This magnet body lifts a levitated pump rotor by its thrust disc, with 45 N steadily and 170 N at peak, and also holds the lower emergency bearing true to the column above. The column has a 100 mm bore, 9 mm deep; from its seat, measured downward, the disc's face is at 14.4 mm and moves 0.2 mm either way. The disc is 62 mm across, with a 20 mm hub rising through the middle. The bearing is 17 x 26 x 10 mm, flush with the seat, under a plate with four M3 screws on 34 mm. A ring coil, 42.4 to 55.6 mm and 8 mm high, faces the disc, its leads rising at 247.5°. Four M4 screws on 91 mm (from 0°) and eight lead bundles, in 7 mm ways on 74 mm (from 22.5°), pass through. Yearly: 300.

Flux must pass from the bore side, over the coil and down outside it, so the body is mild steel S235, turned and nickel-plated. The disc turns in a field that is even all round, so solid steel will do. A height of 14 mm leaves a 0.4 mm gap, twice the disc's travel.

The coil's groove is 42 to 56 mm wide and 9 mm deep. It leaves poles of about 930 mm² inside and 556 mm² outside, up to the disc's edge. At 170 N the outer pole works at 0.7 T. The 5 mm back offers 2π × 21 × 5 = 660 mm², so it doesn't choke the flux.

The bearing's seat, 26 mm wide and 10 mm deep, stands on a 4 mm floor with a 23 mm bore for the hub. The rim is ground to 99.99 mm, because it centres the bearing. Holes for screws, leads and the retaining plate complete it.

The part in build123d (millimetres):

```python
"""Upper cup. z = 0 is the pole face over the disc and z points up; the column's seat is at z = 14."""

from math import cos, radians, sin
from build123d import *

PITCH = {3: 0.5, 4: 0.7, 5: 0.8, 6: 1, 8: 1.25, 10: 1.5, 12: 1.5, 9.73: 0.907, 13.16: 1.337}
CLEAR = {3: 3.4, 4: 4.5, 5: 5.5, 6: 6.6, 8: 9}
TAP_DEPTH = {3: 7, 4: 11, 5: 12, 6: 14, 8: 16, 10: 18, 12: 11, 9.73: 10, 13.16: 12}
REGISTER = 0.005
EDGE = 0.5
DOWN = (Align.CENTER, Align.CENTER, Align.MAX)


def polar(r, angle, *z):
    return (r * cos(radians(angle)), r * sin(radians(angle)), *z)


def circle(r, count, start=0):
    return [polar(r, start + 360 * k / count) for k in range(count)]


def ring(inner, outer, height):
    return [(inner, 0), (outer, 0), (outer, height), (inner, height)]


CUP_H = 14
LOWER_BEARING = (8.5, 13, 10)
CUP_R = 50
CUP_SCREWS = circle(45.5, 4)
LOWER_RETAINER_SCREWS = circle(17, 4)
LANE_R, LANE_D, LANES = 37, 7, [22.5 + 45 * k for k in range(8)]  # ways for the leads
GROOVE_FROM, GROOVE_TO, GROOVE_H, LEAD_HOLE = 21, 28, 9, 4
GROOVE_R = (GROOVE_FROM + GROOVE_TO) / 2
UPPER_CUP = [(11.5, 0), (CUP_R - REGISTER, 0), (CUP_R - REGISTER, CUP_H), (LOWER_BEARING[1], CUP_H),
             (LOWER_BEARING[1], CUP_H - LOWER_BEARING[2]), (11.5, CUP_H - LOWER_BEARING[2])]
CUP_LANES = [polar(LANE_R, angle) for angle in LANES]
LEAD_ANGLES = LANES[5], 225
UPPER_LEAD, LOWER_LEAD = (polar(GROOVE_R, angle) for angle in LEAD_ANGLES)


def half_section(points, edge=EDGE):
    """A turned section, counter-clockwise in (r, z), with its square outer corners broken."""
    corners = [b for a, b, c in zip(points[-1:] + points, points, points[1:] + points[:1])
               if b[0] > 0 and (Vector(b) - Vector(a)).normalized().cross((Vector(c) - Vector(b)).normalized()).Z > 0.999]
    with BuildSketch(mode=Mode.PRIVATE) as sketch:
        Polygon(*points, align=None)
        if edge:
            chamfer([v for v in sketch.vertices() if any((Vector(v) - Vector(c)).length < 1e-4 for c in corners)], edge)
    return sketch.face()


def turned(points, edge=EDGE, mode=Mode.ADD):
    revolve(Plane.XZ * half_section(points, edge), Axis.Z, mode=mode)


def at(points, z=0, turn=Rot()):
    return [Pos(x, y, z) * turn for x, y in points]


def drilled(places, d, depth):
    with Locations(*places):
        Cylinder(d / 2, depth, align=DOWN, mode=Mode.SUBTRACT)


def tap_drill(d):
    return round(d - PITCH[d] + 0.001, 1)


def tapped(places, d, depth=None):
    depth = depth or TAP_DEPTH[d]
    drilled(places, d, depth)
    drilled(places, tap_drill(d), depth + 2 * PITCH[d])


with BuildPart() as part:
    turned(UPPER_CUP)
    turned(ring(GROOVE_FROM, GROOVE_TO, GROOVE_H), 0, Mode.SUBTRACT)
    drilled(at(CUP_LANES, CUP_H), LANE_D, CUP_H)
    drilled(at(CUP_SCREWS, CUP_H), CLEAR[4], CUP_H)
    drilled(at([UPPER_LEAD], CUP_H), LEAD_HOLE, CUP_H)
    tapped(at(LOWER_RETAINER_SCREWS, CUP_H), 3)

result = part.part
```
